On a small folding aircraft, the wires of each arm pass up into the body through a 5 mm round hole in a plastic deck 1.2 mm thick. Three wires of 0.8 mm, two of 0.5 mm and on some arms one more of 0.8 mm, a lead that plugs in, go through, and they flex every time the arm is swung by about 90 degrees. The part must keep them off the hole's edge and hold them still above the deck. It is fitted by hand from above, before the wires are threaded and soldered. 240,000 are needed a year.

The hole's edge would saw at moving wires, so a soft lining is wanted that needs no glue or tool. Silicone stays supple in the cold and is pressed in a simple two-part mould, parted in the flange.

The plug is 5.2 mm across for the 5 mm hole. That 0.2 mm of squeeze holds it, and a 0.2 mm chamfer starts it. It is as long as the deck is thick, so nothing sticks out below where the arm passes. A flange of 6.6 x 0.8 mm stops it from being pushed through.

The opening is a slot of 3.8 x 0.6 mm. Three 0.8 mm wires bunched together fill a 1.7 mm circle, but between flat sides they are only 1.5 mm thick, and they can spread into a row 0.8 mm thick. So a slot 1.6 mm wide, which suits the bunch, would keep the wires off the hole's edge but wouldn't hold them still: it is up to 0.8 mm too wide, and the plug's squeeze in the hole takes back only a few tenths of that. At 0.6 mm the slot nips each thick wire by 0.2 mm, and the plug's squeeze closes it on the thin pair: the plug has 19.0 mm² of silicone in its section, and beside five wires the hole has room for only 17.7 mm². Six wires in a row take 4.2 mm, and the silicone stretches by the missing 0.4 mm. It can stay a closed slot because the wires are soldered only after threading. The lead that plugs in goes through first, connector and all, with a finger on the flange: the slot is 8.3 mm round, and opens over a connector of up to 2.4 x 1.2 mm, which is 7.2 mm round.

The part in CadQuery (millimetres):

```python
"""Wire grommet. z = 0 is the deck's top."""

import cadquery as cq

WALL = 1.2
WIRE_HOLE_D = 5
GROMMET_FLANGE, GROMMET_SLOT, RUBBER_GRIP = (6.6, 0.8), (3.8, 0.6), 0.2  # the slot grips the wires, which lie in a row

result = (
    cq.Workplane("XY")
    .circle(GROMMET_FLANGE[0] / 2)
    .extrude(GROMMET_FLANGE[1])
    .union(cq.Workplane("XY").circle((WIRE_HOLE_D + RUBBER_GRIP) / 2).extrude(-WALL))
    .faces("<Z")
    .edges()
    .chamfer(0.2)
    .cut(cq.Workplane("XY").slot2D(*GROMMET_SLOT).extrude(2, both=True))
)
```
